- Holds the roller that tensions a ribbed drive belt, and is locked once the belt is tight.
- Datum: the roller's nominal axis, and the face of the steel plate that the bracket lies on.
- Two M6 studs stand in that plate, 31 and 46 mm from the axis, on the line of adjustment.
- The plate, 4.76 mm thick, has a 38 mm hole centred on the roller's nominal axis.
- The roller must move 12 mm each way along this line to suit belts of different length.
- The roller's pin has a 9.9 mm spigot, 5.85 long, behind a 16.5 mm collar.
- The belt loads the roller with up to 500 N, 26 mm from the plate's face.
- Dry, enclosed and lint-laden air. One per machine, 800 a year.

Both studs share one slot, which guides the bracket in a straight line and needs no second feature. The studs are 15 mm apart and the travel is 24, so the slot's end centres lie 39 apart, from 19 to 58 mm from the pin. Its 6.6 mm width suits M6.

The belt's pull on the overhanging pin bends the plate: 500 N x 23 mm = 11.4 N m. The weakest section is at the nearer stud with the bracket fully extended, where 15 mm of width is left. At 6.35 mm thick that gives 113 MPa, well within mild steel.

The outline tapers from a 13 mm radius round the pin to 10 mm at the far end, which leaves 6.7 mm beyond the slot. A 10 mm hole takes the spigot, which ends 0.5 mm short of the back and is welded there. That recess is too shallow to hold the whole bead, which stands proud into the steel plate's 38 mm hole and is not ground flush. With 12 mm of travel each way, the bead may be up to 14 mm across, and it must stay within the plate's 4.76 mm thickness.

It is a flat laser-cut blank with no bends.

CAD program (FreeCAD, mm):

```python
"""Idler bracket."""

import math
import FreeCAD as App
import Part
from FreeCAD import Vector

THICK = 6.35
CLEAR = {3: 3.4, 4: 4.5, 5: 5.5, 6: 6.6, 8: 9}
IDLER_BOLTS = (31, 46)
IDLER_SLOT = 24


def polar(r, angle, centre=(0, 0)):
    return Vector(centre[0] + r * math.cos(math.radians(angle)), centre[1] + r * math.sin(math.radians(angle)), 0)


def outline(a, b):
    """A face of straights and tangent arcs round two circles (x, y, r), b to the right of a on the same y."""
    way = math.degrees(math.asin((a[2] - b[2]) / (b[0] - a[0])))
    a_low, a_high = polar(a[2], way - 90, a), polar(a[2], 90 - way, a)
    b_low, b_high = polar(b[2], way - 90, b), polar(b[2], 90 - way, b)
    return Part.Face(Part.Wire([
        Part.LineSegment(a_low, b_low).toShape(),
        Part.Arc(b_low, polar(b[2], 0, b), b_high).toShape(),
        Part.LineSegment(b_high, a_high).toShape(),
        Part.Arc(a_high, polar(a[2], 180, a), a_low).toShape(),
    ]))


slot_start = IDLER_BOLTS[0] - IDLER_SLOT / 2
slot_end = IDLER_BOLTS[1] + IDLER_SLOT / 2

bracket = outline((0, 0, 13), (slot_end, 0, 10)).extrude(Vector(0, 0, THICK))
bracket = bracket.cut(Part.makeCylinder(5, THICK))
slot = outline((slot_start, 0, CLEAR[6] / 2), (slot_end, 0, CLEAR[6] / 2))
bracket = bracket.cut(slot.extrude(Vector(0, 0, THICK)))

result = bracket
Part.show(result)
```
